Please design the panel that closes the rear end of our pool robot, 3,000 a year. Datum: x from the centreline, y rearward from mid-length, z up from the floor.

- Side plates stand at x = ±198.3.
- The frame's deck has its underside at z = 99.5 and ends at y = 179.7. Pilot holes for 3.9 screws open downward at x = -130, 0 and 130, y = 172.5.
- A brush of 49 radius turns about y = 147, z = 49.
- The dome above is 2.8 thick. Its wavy lower edge runs from z = 199 in the middle to 155 at the sides. Carry on its outline: mid-panel y = 183.5 at z = 90, 172 at 143, 150 at 187; at the sides 183, 168, 141.
- Seven dome ribs, 35 apart, hang behind that edge and leave a slot about 2.4 wide.
- The frame's end walls have inner faces at x = ±192.
- A sensor window 18 across looks out at x = -166, z = 116. Its ear seats at y = 172, with screws 12.5 further out and 9.5 above and below.

Suction inside reaches 7 kPa, and unfiltered water must stay out. It stands in sun and chlorine.

The panel has to close four edges against suction, three of them without gaskets, and stay sound in the sun. I mould it in ASA with a 2.8 skin. As a flat strip 110 high, that skin sees about 8 MPa at 7 kPa.

Along the wave a lap 2.05 thick reaches 7 above the seam line, behind the dome. Suction pulls it inward onto the dome's ribs, which stop it. But that is away from the dome, so the lap alone wouldn't shut this edge: 2.05 in a slot of 2.4 leaves a slit of about 0.35 along some 400 of seam, 140 mm², which would let in nearly 20 litres of unfiltered water a minute at 7 kPa. So I close the seam with a closed-cell EPDM cord of 3 diameter, about 415 long, glued along the lap and on to the panel's two ends. It lies in the 2.5 gap between the panel's edge and the dome's, and the dome squeezes it by 0.5 as it is lowered on. The lap stops about 3 short of each end wall, and a cord no longer than the lap would leave two holes there, together 15 mm² or 2 litres a minute. At the bottom a shelf 2.2 thick is screwed up against the deck and shuts its edge. It stays about 3 clear of the brush. Ribs just inside the end walls close the sides.

The ends stop at x = ±197.5, 0.8 short of the side plates. The lower band stands 2.1 proud of the upper one, with a rounded inside corner between them.

The sensor's hole is about 18.7 across. Round the 18 window that leaves a ring about 0.35 wide, 20 mm², which would let in nearly 3 litres a minute; so a bead of neutral-cure silicone closes it from outside once the window is screwed on. It is an alkoxy grade, as oxime grades can crack a polycarbonate window, and it has to be cut to change the sensor. Two bosses end at y = 172 to seat its ear, and spot faces set the screw heads square on the leaning skin.

The part in CadQuery (millimetres):

```python
"""Rear panel."""

import math
import cadquery as cq

WALL = 3
FINE = math.tan(math.radians(0.55))  # draft in bores, on ribs and on seats
ROOT_R = 1
CLEAR = 4.5
CROWN = ((184, 72), (183.5, 90), (182, 106), (178, 125), (172, 143), (163.5, 164), (150, 187), (132, 210), (112, 231), (92, 247), (72, 255.5), (50, 257.8), (25, 258), (0, 258))
SEAM = ((184, 72), (183, 90), (180, 109), (174.5, 128), (168, 144), (155.5, 167), (144.5, 183), (131, 198), (116, 211), (99, 221.5), (79, 230.5), (46, 239.5), (23, 242), (0, 243))
WAVE = ((0, 198), (20, 196.5), (52, 188), (84, 173.5), (106, 163.5), (134, 156.5), (164, 154.3), (190, 154), (220, 154))  # (x, z)
SKIN = 2.8
TOP = CROWN[-1][1]
SHOULDER_X = 135
SEAM_X = 197.5
TONGUE = ((204, 5.5), (209.5, 15), (212.5, 27), (214, 40))  # (x, drop): the dome runs on into the side plate's notch
SKIRT_Z, CREASE_Z = 90, 143
BAND_PROUD, BAND_SUNK, WAVE_GAP, LAP = 1.5, 0.6, 2.5, 7
PANEL_SCREWS, PANEL_SCREW_Y, SHELF_Y, SHELF_T = (-130, 0, 130), 172.5, 166, 2.2
WALL_LAP_X, WALL_LAP_DEPTH = 191.7, 11
SENSOR_X, SENSOR_Z, SENSOR_D = -166, 116, 18
SENSOR_SCREWS = [(SENSOR_X - 12.5, SENSOR_Z + s * 9.5) for s in (1, -1)]
SENSOR_FACE = 184
SENSOR_SEAT = 172
RIM_Z = 27
OPEN_X = 191.5
DECK_Z = 99.5
INNER_CORNERS = ((-181.4, 99.6), (-181.6, 97.1), (-141.5, 193), (-139, 196.8))  # (y, z) at x = 0: shelf and laps against the skin


def pin(start, end, d, end_d=None):
    """A round pin, boss or hole between two points, tapered if it has a second diameter."""
    start = cq.Vector(*start)
    way = cq.Vector(*end) - start
    if end_d is None:
        return cq.Solid.makeCylinder(d / 2, way.Length, start, way)
    return cq.Solid.makeCone(d / 2, end_d / 2, way.Length, start, way)


def boss(tip, root, d):
    """A boss that is d across at its tip and grows by its draft toward its root."""
    return pin(tip, root, d, d + 2 * FINE * math.dist(tip, root))


def cored(mouth, floor, d):
    """A cored hole that is d across at its mouth and narrows by its draft."""
    return pin(mouth, floor, d, d - 2 * FINE * math.dist(mouth, floor))


def block(x0, x1, y0, y1, z0, z1):
    return cq.Workplane("XY", origin=(x0, y0, z0)).box(x1 - x0, y1 - y0, z1 - z0, centered=False)


def prism(start, end, outline):
    """A polygon of (y, z) drawn out along x."""
    return cq.Workplane("YZ", origin=(start, 0, 0)).polyline(outline).close().extrude(end - start)


def wall_x(z):
    """The inner face of the frame's end wall, which leans out by its draft."""
    return OPEN_X + FINE * (z - RIM_Z)


def shelf_z(y):
    """Where an end panel's shelf, which has draft, lies against the deck."""
    return DECK_Z + FINE * (y - SHELF_Y)


def shelf_under(y):
    return DECK_Z - SHELF_T - FINE * (y - SHELF_Y)


def stations(half):
    points = [(-y, z) for y, z in half[:-1]] + list(half[::-1])
    curve = cq.Edge.makeSpline([cq.Vector(y, z, 0) for y, z in points])
    return [(curve.positionAt(k / 28), curve.tangentAt(k / 28)) for k in range(29)]


STATIONS = list(zip(stations(CROWN), stations(SEAM)))


def arch_points(blend, inset, place, crown=0):
    """The body's outline across the rollers, between CROWN (0) and SEAM (1), moved in by inset, and by crown more at the top; place gives x for each z."""
    points = []
    for (p, t), (q, u) in STATIONS:
        way = (t * (1 - blend) + u * blend).normalized()
        spot = p * (1 - blend) + q * blend + cq.Vector(way.y, -way.x, 0) * (inset + crown * way.x**2)
        points.append(cq.Vector(place(spot.y), spot.x, spot.y))
    return points


def arch(blend, inset, place, crown=0):
    points = arch_points(blend, inset, place, crown)
    curve = cq.Edge.makeSpline(points, parameters=[float(k) for k in range(len(points))])
    return cq.Wire.assembleEdges([curve, cq.Edge.makeLine(points[-1], points[0])])


def hull(inset):
    """The solid that dome and end panels are cut from, so far under their skin."""
    fall = TOP - SEAM[-1][1]
    rows = [(SHOULDER_X * k / 10, 0, 0) for k in range(11)]
    rows += [(SHOULDER_X + (SEAM_X - SHOULDER_X) * k / 5, (k / 5) ** 2, 0) for k in range(1, 6)]
    rows += [(x, 1, drop) for x, drop in TONGUE]
    wires = []
    for k, (x, blend, drop) in enumerate(rows):
        a, b = rows[max(k - 1, 0)], rows[min(k + 1, len(rows) - 1)]
        slope = math.atan2((b[1] - a[1]) * fall + b[2] - a[2], b[0] - a[0])
        wires.append((x - inset * math.sin(slope), blend, drop + inset * (math.cos(slope) - 1)))
    wires = [(-x, blend, d) for x, blend, d in wires[:0:-1]] + wires
    return cq.Workplane(obj=cq.Solid.makeLoft([arch(blend, inset, lambda z: x, d) for x, blend, d in wires]))


def under_wave(rise):
    """All that lies below the wave-shaped seam, raised by rise."""
    points = [(x, z + rise) for x, z in [(-x, z) for x, z in WAVE[:0:-1]] + list(WAVE)]
    return (
        cq.Workplane("XZ", origin=(0, -260, 0))
        .spline(points)
        .lineTo(points[-1][0], 0)
        .lineTo(points[0][0], 0)
        .close()
        .extrude(-520)
    )


def wall_laps(root):
    """Ribs of dome and panels just inside the frame's end walls, which the suction draws against them"""
    blend = ((WALL_LAP_X - SHOULDER_X) / (SEAM_X - SHOULDER_X)) ** 2
    edges = [arch_points(b, inset, lambda z: wall_x(z) - back) for b, inset, back in ((blend, root, 0.1), (blend, root, 2), (1, WALL_LAP_DEPTH, 1.5), (1, WALL_LAP_DEPTH, 0.3))]
    lap = cq.Workplane(obj=cq.Solid.makeLoft([cq.Wire.makePolygon(corners, close=True) for corners in zip(*edges)]))
    return [lap, lap.rotate((0, 0, 0), (0, 0, 1), 180)]


def sensor_screw_y(z):
    """The spot face under a sensor screw's head, on the leaning panel."""
    return SENSOR_FACE - 4.5 - 0.24 * (z - SENSOR_Z)


def panel_bands():
    """The end panel's lower band, its sunk upper band and the lap behind the dome: (outer inset, inner inset, zone)."""
    low = prism(-SEAM_X, SEAM_X, [(-200, SKIRT_Z), (-160, SKIRT_Z), (-160, CREASE_Z + 6), (-200, CREASE_Z - 14)])
    high = under_wave(-WAVE_GAP / 2).intersect(block(-SEAM_X, SEAM_X, -200, -100, CREASE_Z - 5, TOP))
    lap = under_wave(LAP).intersect(block(2 - WALL_LAP_X, WALL_LAP_X - 2, -200, -100, CREASE_Z, TOP)).cut(under_wave(-5))
    return [(-BAND_PROUD, SKIN - BAND_PROUD, low), (BAND_SUNK, BAND_SUNK + SKIN, high), (SKIN + 0.25, SKIN + 2.3, lap)]


def is_inner_corner(edge):
    """Whether a long edge runs through one of INNER_CORNERS."""
    if edge.Length() <= SEAM_X:
        return False
    middle = edge.positionAt(0.5)
    return any(math.hypot(middle.y - y, middle.z - z) < 1 for y, z in INNER_CORNERS)


def make_front_panel():
    low, high, back = [hull(outer).intersect(zone).cut(hull(inner)) for outer, inner, zone in panel_bands()]
    over_deck = under_wave(-WAVE_GAP / 2).intersect(block(-SEAM_X, SEAM_X, -200, -100, DECK_Z + WALL + ROOT_R, TOP))
    shelf = prism(-wall_x(DECK_Z) - WALL, wall_x(DECK_Z) + WALL, [(-SHELF_Y, DECK_Z), (-190, shelf_z(190)), (-190, shelf_under(190)), (-SHELF_Y, DECK_Z - SHELF_T)])
    panel = low.union(high)
    panel = (
        panel.edges()
        .filter(lambda e: e.Length() > SEAM_X and abs(e.Center().z - CREASE_Z + 5) < 0.1)
        .sort(lambda e: e.Center().y)[0]
        .fillet(SKIN / 2)
    )
    # laps behind the dome and inside the end walls, a shelf that is screwed up against the deck and shuts its edge, and the sensor's seats
    panel = panel.union(back).union(shelf.intersect(hull(0)))
    panel = panel.edges().filter(is_inner_corner).fillet(SKIN / 2)
    for lap in wall_laps(BAND_SUNK + 0.4):
        panel = panel.union(lap.intersect(over_deck))
    for x in PANEL_SCREWS:
        panel = panel.cut(pin((x, -PANEL_SCREW_Y, DECK_Z - 4), (x, -PANEL_SCREW_Y, DECK_Z + 1), CLEAR))
    for x, z in SENSOR_SCREWS:
        panel = panel.union(boss((x, -SENSOR_SEAT, z), (x, -sensor_screw_y(z), z), 7.4))
    for x, z in SENSOR_SCREWS:
        panel = panel.cut(pin((x, -sensor_screw_y(z), z), (x, -190, z), 7.8))
        panel = panel.cut(cored((x, -190, z), (x, 1 - SENSOR_SEAT, z), CLEAR + 0.2))
    return panel.cut(cored((SENSOR_X, -190, SENSOR_Z), (SENSOR_X, -170, SENSOR_Z), SENSOR_D + 0.9))


panel = make_front_panel().mirror("XZ")
# fitted later and not drawn: the EPDM cord of 3 on the wavy edge, from end to end, and the silicone round the sensor's window

result = panel
```
